Between the first and third gears of a small wheel drive we need a gear that takes power from one and passes it to the other. It turns freely on the tail of the output shaft: ground steel, 2.96 mm across.

Let z = 0 be the fixed ring that it rests on, 7.4 mm across and cut away on the driver's side from 1.4 mm off its middle. At z = 4.6 the next gear begins, and there the tail has a 0.3 mm fillet under a shoulder 4.4 mm across. The shaft and that gear can move 0.3 mm further out together.

Both neighbours turn about a pin 10 mm away. All teeth are module 0.5, 20°. The driver has 10 teeth, shifted out by 0.4, from z = -0.5 to 1.9. Its own wheel, 16.1 mm across, passes under this gear from z = -1.7 to -0.5. The driven gear has 29, shifted in by 0.4, from 2.1 to 4.1. The housing is 17 mm wide inside.

With the wheel held, the tooth forces are 2.5 N from the driver and 6.5 N on the driven gear. In normal running it turns at about 870 rpm, greased. 12,000 a year.

Centres of 10 mm at module 0.5 give 40 teeth a mesh, so this gear has 30 and 11. I mould both rows as one piece in acetal, which runs well on greased steel. Both are cut in the same mould half, which keeps them true to each other.

The wheel is 1.3 mm wide for its 2.5 N. The pinion's 6.5 N acts over 2 mm: 6.5 / (2 × 0.5 × 0.35) = 19 MPa at the root, against about 60 for acetal. Eleven teeth also leave 0.8 mm of wall between root and bore; nine would leave 0.3.

The bore is 3.04 mm, for 0.08 mm of play. At 4.45 mm long the gear floats 0.15 mm, or 0.45 mm with the shaft right out; its wheel then still clears the driven gear by 0.35 mm. A 0.4 mm chamfer at the pinion's end of the bore clears the tail's fillet, and a plain ring 0.2 mm high bears there instead of the teeth. The gate sits in a pocket 0.3 mm deep in the flat face, so its stub touches nothing.

The part in CadQuery (millimetres):

```python
"""Second gear. Its bore is chamfered at the pinion's end, clear of the fillet and the unground root of the shaft's tail."""

import math
import cadquery as cq

FLANGE_X = 47
MODULE, PRESSURE_ANGLE, SHIFT, BACKLASH = 0.5, 20, 0.4, 0.1
STAGES = ((9, 31), (10, 30), (11, 29), (10, 30))  # teeth of pinion and wheel, from the motor on
ROOT_R = (0.12, 0.28)  # fillets between the teeth of pinions and of wheels
WHEEL_WS = (1.2, 1.3, 2, 4)  # each as wide as its load: 1, 2.5, 6.5 and 17 N at a stall
WHEEL_GAPS = (0.5, 0.8, 0.5)  # each 0.35 more than its two gears can float toward each other
GEAR_XS = [FLANGE_X + 0.6 + sum(WHEEL_WS[:k] + WHEEL_GAPS[:k]) for k in range(4)]
OUTPUT_X, OUTPUT_W = GEAR_XS[-1], WHEEL_WS[-1]
GEAR_FLOAT, GEAR_PLAY, END_RING = 0.15, 0.08, 0.2
GEAR_ENDS = (GEAR_XS[2], OUTPUT_X - GEAR_FLOAT, OUTPUT_X + OUTPUT_W + END_RING)
GATE_AT, GATE_POCKET_R, GATE_POCKET = 4.6, 1.3, 0.3  # keeps a gate's stub off the gear below
REAR_BUSH = (3, 5)
BUSH_PLAY = 0.04
TAIL_D = REAR_BUSH[0] - BUSH_PLAY
TAIL_FILLET = 0.3


def polar(r, angle):
    return r * math.cos(math.radians(angle)), r * math.sin(math.radians(angle))


def gear_outline(teeth, pinion=False):
    """Involute teeth with filleted roots, one of them on +x. Pinions are shifted out and wheels in by the same amount."""
    shift, blend = (SHIFT, ROOT_R[0]) if pinion else (-SHIFT, ROOT_R[1])
    pressure, pitch_r = math.radians(PRESSURE_ANGLE), MODULE * teeth / 2
    base_r, root_r = pitch_r * math.cos(pressure), pitch_r + MODULE * (shift - 1.25)
    tip_r = pitch_r + MODULE * (1 + shift - 0.1 * pinion)
    thickness = MODULE * (math.pi / 2 + 2 * shift * math.tan(pressure)) - BACKLASH / 2

    def half_angle(r):
        roll = math.acos(min(1, base_r / r))
        return math.degrees(thickness / (2 * pitch_r) + math.tan(pressure) - pressure - math.tan(roll) + roll)

    mid_r, foot, swing = (base_r + tip_r) / 2, half_angle(base_r), math.asin(blend / (root_r + blend))
    blend_r, toe = (root_r + blend) * math.cos(swing), foot + math.degrees(swing)
    mid, tip, step = half_angle(mid_r), half_angle(tip_r), 360 / teeth
    outline = cq.Workplane("XY").moveTo(*polar(root_r, -toe))
    for k in range(teeth):
        at = 360 * k / teeth
        outline = (
            outline.radiusArc(polar(blend_r, at - foot), blend)
            .lineTo(*polar(base_r, at - foot))
            .threePointArc(polar(mid_r, at - mid), polar(tip_r, at - tip))
            .lineTo(*polar(tip_r, at + tip))
            .threePointArc(polar(mid_r, at + mid), polar(base_r, at + foot))
            .lineTo(*polar(blend_r, at + foot))
            .radiusArc(polar(root_r, at + toe), blend)
        )
        if k < teeth - 1:
            outline = outline.lineTo(*polar(root_r, at + step - toe))
    return outline.close()


def wheel_with_pinion(k, axle_d):
    """The wheel of one stage with the pinion of the next, which ends in a plain ring to bear on."""
    teeth, height, bore_r = STAGES[k + 1][0], GEAR_ENDS[k] - GEAR_XS[k], (axle_d + GEAR_PLAY) / 2
    wheel, pinion = gear_outline(STAGES[k][1]), gear_outline(teeth, pinion=True)
    return (
        wheel.extrude(WHEEL_WS[k])
        .union(pinion.extrude(height - END_RING))
        .union(cq.Workplane("XY").circle(MODULE * (teeth / 2 - 0.9)).extrude(height))
        .cut(cq.Workplane("XY").circle(bore_r).extrude(height))
        .cut(cq.Workplane(obj=cq.Solid.makeCone(bore_r + 0.25, bore_r - 0.05, 0.3)))
        .cut(cq.Workplane("XY").center(GATE_AT, 0).circle(GATE_POCKET_R).extrude(GATE_POCKET))
    )


blank = wheel_with_pinion(1, TAIL_D)
gear = blank.faces(">Z").edges(cq.selectors.RadiusNthSelector(0)).chamfer(TAIL_FILLET + 0.1)

result = gear
```
